Between a robot's shoulder and elbow, a straight hollow link joins two metal end fittings and hides the wires.

- Each fitting has a plug 80.5 mm across and 20 mm long, bonded in with epoxy. Behind it stands a shoulder 86 mm across, which the link must meet flush.
- The two shoulders are 218.2 mm apart.
- While the epoxy is wet, two 4 mm spring pins go into each plug from outside. They stand opposite each other, 8 mm from the shoulder, in holes that are already drilled in the plug. The pairs at both ends lie in one plane.
- Worst load: 305 Nm, in bending or in torsion, when a joint's brake slips.
- Power and bus wires run through the middle, so no edge may cut them.
- Lightness counts, since the shoulder motor lifts this part.
- Needed: 4,000 a year.

A round tube suits a load that can come as bending in any direction or as torsion. Drawn 6061-T6 tube, 86 × 3 mm, needs only sawing, boring at the ends and cross-drilling.

Drawn bores are too rough a fit for a glue line. Each end is therefore bored to 80.6 mm for 21 mm, which leaves 0.05 mm of epoxy round the plug and 1 mm beyond its tip. The wall there is 2.7 mm. With both pin holes in the plane of bending, 305 Nm gives about 23 MPa, and about three times that, 70 MPa, at the edges of the holes. This alloy yields at about 240 MPa. In torsion the bond carries 305/0.0403 = 7.6 kN over 5,060 mm², or 1.5 MPa. Bending loads it harder: at the outermost fibres, 305,000/(π × 40.3²) = 60 N per mm of girth over 20 mm, or 3 MPa. Structural epoxy holds well over 10 MPa.

The pin holes are 5 mm across for 4 mm pins. Tube and plugs are drilled in separate jigs, and play must take up their scatter, but a 4 mm spring pin is 4.4 to 4.6 mm across until it is driven into the plug. A 4.4 mm hole would leave it no play. 5 mm leaves at least 0.4 mm, which epoxy fills, and hardly changes the stress. Chamfers at both mouths lead the plugs in.

The model, in CadQuery:

```python
"""Upper tube."""

import cadquery as cq

UPPER_ARM = 425
EDGE = 0.3  # edge break
LEAD = 0.5  # lead-in chamfer
PORT = 74.4  # the port's face
UPPER_TUBE = (43, 3)
UPPER_FLARE = (11, 29)  # straight, in all
TUBE_LAP = 20
TUBE_SKIM = 0.3
TUBE_PIN = (4, 6, 8, (90, 270))  # spring pin: across, long, from the seam, angles
TUBE_PIN_HOLE = 5  # in the tube: a 4 mm spring pin is up to 4.6 across until it is driven in; the play takes up the scatter of both drilling jigs, and the epoxy fills it


def tube_pins(radius, z):
    """Two spring pins in each end back up the bond."""
    return cq.Workplane("XZ", origin=(0, 0, z)).circle(TUBE_PIN_HOLE / 2).extrude(radius + 1, both=True)


UPPER_TUBE_LENGTH = UPPER_ARM - 2 * (PORT + UPPER_FLARE[1])

radius, wall = UPPER_TUBE
length = UPPER_TUBE_LENGTH
seat = radius - wall + TUBE_SKIM
deep = TUBE_LAP + 1

tube_section = [
    (seat + LEAD, 0),
    (radius - EDGE, 0),
    (radius, EDGE),
    (radius, length - EDGE),
    (radius - EDGE, length),
    (seat + LEAD, length),
    (seat, length - LEAD),
    (seat, length - deep),
    (radius - wall, length - deep - 1),
    (radius - wall, deep + 1),
    (seat, deep),
    (seat, LEAD),
]

result = (
    cq.Workplane("XZ")
    .polyline(tube_section)
    .close()
    .revolve(360, (0, 0, 0), (0, 1, 0))
    .cut(tube_pins(radius, TUBE_PIN[2]))
    .cut(tube_pins(radius, length - TUBE_PIN[2]))
)
```
